The lower ends of a reach truck's scissor arms carry rollers that run up and down, two on the carriage and two on the fork frame. The loaded side of each track exists already. You are designing the opposite side, which only guides: 1,200 a year.

Heights are from the forks. The roller is 90 in diameter and 32 wide, and its axle travels from 278 to 637. The lightly loaded face must stand 45.4 from the roller's axis. On the carriage the roller starts 3 from the side plate, on the fork frame 3.2; the arm passes 40 from the plate. A pin's head on the arm passes 35 from the carriage's plate, and a pin's cap 32 from the fork frame's, which may also stray 1 sideways. On the new track's side, the fork frame's plate ends 64.5 from the roller's axis.

The roller presses this way only when the fork tips catch while lowering; allow 10 kN.

The carriage's side plates start at 210, apart from a lug. From 642 to 990 their front edge is cut back by up to 28 for a folding arm, and they need stiffening there.

Because the working load goes the other way, this side of the track can be ordinary S355. At 10 kN the contact pressure is 0.418 × √(10,000 × 206,000 / (25 × 45)) = 566 MPa, just below the 600 or so at which such steel begins to yield under a roller.

The piece is a flat bar of 19 x 30 mm, sawn to 640 mm and welded to the plate, with its track masked from paint. The 30 mm width supports most of the roller and stays 10 mm clear of the passing arm. It clears the pin's head on the carriage by 5 mm and the pin's cap on the fork frame by 2, of which the frame's play may take 1.

Square edges would leave no room for the bar's welds. A 6 mm fillet toward the roller would foul its rim, which starts 3 from the plate, and on the fork frame the bar's other side lies flush with the plate's edge. So both long edges that meet the plate have a 5 mm bevel at 45°, with the weld ground flush on the track's side. The roller's rim is rounded by 2, so it bears only from 5 off the plate, and the bevel takes none of its 25 mm of contact.

The roller alone would need a bar up to about 650. It runs on to 850, alongside the deepest part of the cut-back edge, and stiffens the carriage's plate there. The fork frame takes the same bar, so there is one length to saw.

The model, in CadQuery:

```python
"""Track bar; z runs up from its lower end, which stands 210 over the forks."""

import cadquery as cq

CARRIAGE_Z = (210, 1075)
TRACK_TOP = 850
FRAME_RAIL_W = 30
BAR_BEVEL = 5  # for the welds, which are ground flush on the track's side

w = 19
h = FRAME_RAIL_W
length = TRACK_TOP - CARRIAGE_Z[0]

result = (
    cq.Workplane("XY")
    .rect(w, h)
    .extrude(length)
    .faces("<Y")
    .edges("|Z")
    .chamfer(BAR_BEVEL)  # the side toward -y meets the plate
)
```
